- Mounts a stepper motor above a worm, with a toothed belt between them, inside a positioner's housing.
- Datum: the worm's axis, X forward, Z up.
- Motor: axis at X = -9.3, Z = 54.7; 0.7 kg, 56.4 mm square, pilot 38.1 mm, holes on a 47.14 mm square for M5 screws put in from behind.
- Three housing bosses with M4 threads, flush with the motor's face, at (-36, 15.5), (-8, 94.5) and (29, 89.5).
- The motor must shift 2 mm each way to fit and tension the belt.
- The worm's carrier crosses this plane from X = -28 to 17.5 and Z = -17.5 to 17.5.
- The housing's rear wall is at X = -43 at Z = 7.5, and leans away up to Z = 48. There it curves forward, at a radius of 43.6 mm about (-8.2, 56.1), into a roof that rises forward at 36.5 degrees.
- Under the motor, at X = 7.5, the head of a sensor's M3 screw reaches up to Z = 24.8. The head is 1.65 mm high.
- Belt pull: 63 N.
- 2,000 a year.

Motor face and bosses share a plane, so a flat 3 mm plate does the job. It is laser cut from S235 and zinc plated.

Three upright slots, 4.5 mm wide with 4 mm of travel, allow 2 mm each way. The belt runs 9.6 degrees off upright, so nearly all of that goes into tension.

The full 2 mm downward takes a lower screw under the motor. The motor's underside is at Z = 26.5, and would meet a 1.65 mm head on the sensor's screw after 1.7 mm, 0.3 mm short. So the designer of the sensor's mounting is asked for an extra-low-head M3 screw there, its head at most 1 mm high. That reaches up to Z = 24.1 and leaves 0.4 mm with the motor 2 mm down.

The carrier shapes the lower edge. It lies at Z = 21.5, 4 mm above the carrier, and keeps 2 mm with the motor fully lowered. The lowest boss is behind the carrier, so a narrow leg goes down to it, 2 mm clear of the carrier and just inside the rear wall. The upper rear corner follows the wall's curve, and keeps 0.5 mm with the motor fully raised.

The pilot hole is 38.4 mm. The four motor holes are 6.4 mm, drilled for self-clinching M5 nuts: the screws come from behind, and nobody has to hold a nut beside the belt.

The model, in build123d:

```python
"""Pan motor plate, drawn flat: x is forward and y is up, with the worm's axis at x = -47, y = 155.5.

The motor and the bosses bear on the face at z = 0; the belt is on the +z side.
"""

import math
from build123d import *

DRAFT = 1.5  # degrees, for castings; this plate has none
PITCH = {3: 0.5, 4: 0.7, 5: 0.8, 10: 1, 20: 1.5, 25: 1.5}
TILT_X, TILT_Z = 50, 277
PAN_PLATE_SCREWS = [(-83, 171), (-55, 250), (-18, 245)]
CENTRES = 47
WHEEL_ENDS = (-9, 7)
BELT_PITCH = 3
MOTOR_TEETH = 20
PAN_BELT, TILT_BELT = (24, 59, 99.6), (48, 80, -113)
MOTOR_FACE = 32
BRACKET_T = 3
MOTOR_PITCH = 47.14
MOTOR_PILOT = 38.1
TENSION = 4  # travel in the pan motor plate's slots
CONE_W = 17
CONE_Z = 104.5
CUP_GAP = 8
CUP_Z = (CONE_Z + CONE_W, CONE_Z + CONE_W + CUP_GAP)
PAN_WHEEL = CUP_Z[1] + CONE_W - WHEEL_ENDS[0]
TILT_FACE = 39
TILT_WHEEL = TILT_FACE - WHEEL_ENDS[0]
CLINCH_HOLE = 6.4


def polar(r, angle):
    return r * math.cos(math.radians(angle)), r * math.sin(math.radians(angle))


def slope(depth, angle=DRAFT):
    return depth * math.tan(math.radians(angle))


def core_drill(d):
    return d - PITCH[d]


def rounded(corners):
    """A face through corners (x, y, radius)."""
    with BuildSketch() as sketch:
        Polygon(*[c[:2] for c in corners], align=None)
        for x, y, r in corners:
            if r:
                fillet(sketch.vertices().sort_by_distance((x, y, 0))[0], r)
    return sketch.sketch.face()


def tapped(plane, points, d, depth=None, through=0):
    """Threads at their major diameter that run into plane: blind ones end in a drilled length with its point."""
    if through:
        section = [(0, 0), (d / 2, 0), (d / 2, -through), (0, -through)]
    else:
        r, end = core_drill(d) / 2, depth + 2 * PITCH[d]
        section = [(0, 0), (d / 2, 0), (d / 2, -depth), (r, -depth), (r, -end), (0, -end - slope(r, 20))]
    hole = Solid.revolve(Face(Wire.make_polygon([(r, 0, z) for r, z in section])), 360, Axis.Z)
    return [plane.location * Pos(*p) * hole for p in points]


def belt_centres(belt):
    """The distance between the pulleys of that belt."""
    free = (belt[1] - (belt[0] + MOTOR_TEETH) / 2) * BELT_PITCH / 4
    return free + math.sqrt(free ** 2 - ((belt[0] - MOTOR_TEETH) * BELT_PITCH / math.pi) ** 2 / 8)


PAN_UNIT = Location((0, 0, PAN_WHEEL))
TILT_UNIT = Plane((TILT_X, TILT_WHEEL, TILT_Z), x_dir=(0, 0, 1), z_dir=(0, 1, 0)).location
ON_WORM = Location((-CENTRES, 0, 0), (90, 0, 0))
PAN_MOTOR, TILT_MOTOR = [(unit * ON_WORM * Pos(*polar(belt_centres(belt), belt[2]), MOTOR_FACE)).position for unit, belt in ((PAN_UNIT, PAN_BELT), (TILT_UNIT, TILT_BELT))]
MOTOR_SCREWS = [(x * MOTOR_PITCH / 2, y * MOTOR_PITCH / 2) for x in (-1, 1) for y in (-1, 1)]


def pierced(outline, *holes):
    """An outline less groups of holes: (points, diameter) or (points, diameter, travel of a slot along y)."""
    with BuildSketch() as sketch:
        add(outline)
        for points, d, *travel in holes:
            with Locations(points):
                if travel:
                    SlotCenterToCenter(travel[0], d, rotation=90, mode=Mode.SUBTRACT)
                else:
                    Circle(d / 2, mode=Mode.SUBTRACT)
    return sketch.sketch


PAN_MOTOR_SCREWS = [(PAN_MOTOR.X + x, PAN_MOTOR.Z + z) for x, z in MOTOR_SCREWS]


def pan_plate_flat():
    outline = rounded([(-88.5, 163, 4), (-77, 163, 4), (-77, 177, 3), (-25, 177, 4), (-25, 233, 4), (-11, 238, 4), (-11, 253, 4), (-60, 258, 5), (-88.5, 238, 8)])
    return pierced(outline, ([(PAN_MOTOR.X, PAN_MOTOR.Z)], MOTOR_PILOT + 0.3), (PAN_PLATE_SCREWS, 4.5, TENSION))


sketch = pierced(pan_plate_flat(), (PAN_MOTOR_SCREWS, CLINCH_HOLE))
thickness = BRACKET_T
taps = ()
d = 0

with BuildPart() as piece:
    extrude(sketch, amount=thickness, dir=(0, 0, 1))
    if taps:
        add(tapped(Plane.XY.offset(thickness), taps, d, through=thickness), mode=Mode.SUBTRACT)

result = piece.part
```
